- Closes the outer end of the connector box on a training arm's pedestal and carries its three connections.
- Datum: centre of the box end, X down, Y across. The box is 54 mm high and 80 mm wide, with 4 mm corner radii.
- Two M23 panel sockets at (-10, ±24): thread M20 × 1.5, 8 mm long, hexagon 25 mm across flats.
- One air union between them: thread M12 × 1, 12 mm long, hexagon 14 mm. Its place is open, but a spanner must pass round every hexagon.
- The box has two posts with 4.5 mm holes at (±21, 0), for M4 screws with 7 mm heads.
- Loads: plugs coupled and pulled by hand; air at 6 bar.
- Indoors, in sight and within reach of students.
- 20 a year.

The plate has to hold three threaded fittings and follow the end of the box, so it is a flat 54 × 80 mm piece with 4 mm corners. I cut it from 4 mm 6061 by laser, then drill and tap it. Tumbling takes off the sharp edges before it is painted black.

Tapping the plate itself saves three locknuts inside a narrow box. Its 4 mm gives the M12 × 1 union four pitches and each M20 × 1.5 socket 2.7, which suits hand loads.

The union sits at (5, 0), below the line of the sockets. That puts it 28.3 mm from each, and leaves 5.8 mm between hexagon corners. On the sockets' own line the distance would be 24 mm and the gap 1.5 mm, too little for a spanner. Two 4.5 mm holes match the posts.

The part in CadQuery (millimetres):

```python
"""Connector plate."""

import cadquery as cq


def grid(xs, ys, centre=(0, 0)):
    return [(centre[0] + x, centre[1] + y) for x in xs for y in ys]


CLEAR = {2.5: 2.9, 3: 3.4, 4: 4.5, 5: 5.5, 6: 6.6}
MOTOR_PLATE_T = 4
BOX_W = 80
BOX_H = 54
BOX_R = 4
BOX_SCREWS = grid([-21, 21], [0])  # X runs down the box
BOX_SOCKETS = grid([-10], [-24, 24])
SOCKET_THREAD = 20
AIR_THREAD = 12
BOX_INLET = (5, 0)  # off the line of the sockets, so that a socket wrench passes round each hexagon


result = (
    cq.Workplane("XY")
    .box(BOX_H, BOX_W, MOTOR_PLATE_T, centered=(True, True, False))
    .edges("|Z")
    .fillet(BOX_R)
    .faces(">Z")
    .workplane(origin=(0, 0, MOTOR_PLATE_T))
    .pushPoints(BOX_SOCKETS)
    .hole(SOCKET_THREAD)
    .pushPoints([BOX_INLET])
    .hole(AIR_THREAD)
    .pushPoints(BOX_SCREWS)
    .hole(CLEAR[4])
)
```
